A toy remote runs on button cells, which are dangerous if swallowed. This part closes their bay. It must open only with a tool, and its screw must stay with it.

Datum: the ledge that the door rests on, and the recess's centre.
- Recess: 23.8 × 25.3 mm, 2.15 mm corners; the case's back is about 1.5 mm above the ledge.
- Cells end 0.3 mm below the ledge.
- Beyond the top edge, two windows at ±6.5 mm, 4.6 mm wide, lead 2.05 mm behind the case wall, whose underside is level with the ledge. They start 3.15 mm inside that edge, and are open to the case's inside.
- Screw: on the centreline, 8.7 mm below centre. M2 × 5, head 3.8 × 1.6 mm, waisted to 1.4 mm for 2.5 mm under the head.
- Round it the case has a 6.6 mm pocket, 1.6 mm deep; its nut starts 2.9 mm down.
- Falls of 850 mm must not open it.
- Quantity: 400,000 a year.

One screw is enough if the other end cannot lift. Two hooks, 4 mm wide and 1.3 mm thick, reach 1.8 mm past the top edge and sit 0.1 mm under the case wall. The door is tilted in and then swung shut.

The screw's seat is 0.8 mm thick and tapped M2, which gives it two turns of thread. Once the thread has been driven through, the 1.4 mm waist turns freely in it, and the screw can neither drop nor be pulled out. That needs no clip or washer, only a tapping step after moulding. The seat lies in a boss that fills the case's pocket, 1.4 mm above the boss's end, over a 2.4 mm bore that the screw's thread passes freely. A collar 1 mm high stands round the head, which sinks 0.2 mm below its rim.

The seat's height keeps the screw from being lost. With a 1.2 mm seat at the boss's end, the nut would start 2.5 mm under the head, so the 5 mm screw would have to rise 2.5 mm to leave it, but the waist would give only 2.5 − 1.2 = 1.3 mm before the screw's thread met the seat's. Whoever kept turning could then screw it right out of the door. Here the nut starts 3.5 mm under the head: the screw reaches 5 − 3.5 = 1.5 mm into it, leaves it after that rise, and has 2.5 − 0.8 = 1.7 mm free. The price is that the collar stands about 0.9 mm above the case's back.

The plate is 1.4 mm thick and 23.5 × 25 mm, which leaves 0.15 mm all round. Its outer edge and the collar's are chamfered by 0.3 mm.

ABS, injection moulded, is tough enough for the hooks in a fall. They stand beyond the door's edge, so the parting steps down over them and no slide is needed.

The part in build123d (millimetres):

```python
"""Cell door. The ledge lies at y = 8.9 and the recess's centre at x = 0, z = 17.5; +y points out of the case and +z to the hooks."""

import math
from build123d import *

THIN = 1.3
PLAY = 0.1
CLEAR_D = 2.2
BOSS_D = 4.2
WELL_D = 4.2
TUBE_D = 6.3
SEAT = 1.2
SPIGOT = 1.0
CORE_DRAFT = 0.6
DOOR, DOOR_Y, DOOR_Z, DOOR_SEAT_Y, DOOR_SCREW = (23.5, 25), (8.9, 10.3), 17.5, 7.3, (0, 8.8)
DOOR_HOOKS, DOOR_HOOK_WIDE, DOOR_HOOK_ROOT, DOOR_HOOK_REACH = (-6.5, 6.5), 4, 2.2, 1.8
KEEPER_D = 2
KEEPER_Y, COLLAR_HIGH = (8.7, 9.5), 1  # the tapped seat lies so high that the screw leaves its nut before its thread meets the seat's
CUT = Mode.SUBTRACT


def at_y(y):
    """The plane at y, seen from the front: its points are (x, z), and it is extruded toward -y."""
    return Plane.XZ.offset(-y)


def at_x(x):
    """The plane at x, seen from +x: its points are (y, z), and it is extruded toward +x."""
    return Plane.YZ.offset(x)


def cones(plane, spots, d, length, draft=CORE_DRAFT):
    """Round bosses or holes, d across at the plane, that widen by the draft."""
    grown, way = d + 2 * abs(length) * math.tan(math.radians(draft)), plane.z_dir * math.copysign(1, length)
    places = [Plane(plane.from_local_coords(spot), z_dir=way) for spot in spots]
    return [Solid.make_cone(d / 2, grown / 2, abs(length), p) if draft else Solid.make_cylinder(d / 2, abs(length), p) for p in places]


def well_holes(plane, spots, way, spigot=SPIGOT, hole=CLEAR_D, seat=SEAT):
    """What is cut from a screw's well: a pilot for the boss, the hole in the seat, and the room for head and driver."""
    holes = cones(plane.offset(way * (spigot + seat)), spots, WELL_D, way * 30) + cones(plane, spots, hole, way * 4, 0)
    return holes + (cones(plane.offset(way * spigot), spots, BOSS_D + PLAY, -way * 2, 3) if spigot else [])


def door_outline(grow=0.0):
    with BuildSketch() as sketch:
        with Locations((0, DOOR_Z)):
            RectangleRounded(DOOR[0] + 2 * grow, DOOR[1] + 2 * grow, 2 + grow)
    return sketch.sketch


DOOR_TOP = DOOR_Z + DOOR[1] / 2

root, tip, catch, under = DOOR_TOP - DOOR_HOOK_ROOT, DOOR_TOP + DOOR_HOOK_REACH, DOOR_Y[0] - PLAY, DOOR_Y[0] - PLAY - THIN
with BuildPart() as part:
    with BuildSketch(at_y(DOOR_Y[0])):
        add(door_outline())
    extrude(amount=DOOR_Y[0] - DOOR_Y[1])
    chamfer(part.faces().sort_by(Axis.Y)[-1].outer_wire().edges(), 0.3)
    add(cones(at_y(DOOR_SEAT_Y), [DOOR_SCREW], TUBE_D, DOOR_SEAT_Y - DOOR_Y[0]))
    add(cones(at_y(DOOR_Y[1] + COLLAR_HIGH), [DOOR_SCREW], TUBE_D, COLLAR_HIGH))  # the collar round the screw's head
    chamfer(part.faces().sort_by(Axis.Y)[-1].outer_wire().edges(), 0.3)
    add(well_holes(at_y(KEEPER_Y[0]), [DOOR_SCREW], -1, 0, KEEPER_D, KEEPER_Y[1] - KEEPER_Y[0]), mode=CUT)
    add(cones(at_y(KEEPER_Y[0]), [DOOR_SCREW], CLEAR_D + 2 * PLAY, 2), mode=CUT)  # the screw's thread passes freely under the seat
    for x in DOOR_HOOKS:
        with BuildSketch(at_x(x)):
            Polygon((DOOR_Y[0], root), (under, root + 0.8), (under, tip), (catch - 0.5, tip), (catch, tip - 0.6), (catch, DOOR_TOP), (DOOR_Y[0], DOOR_TOP), align=None)
        extrude(amount=DOOR_HOOK_WIDE / 2, both=True)

result = part.part
```
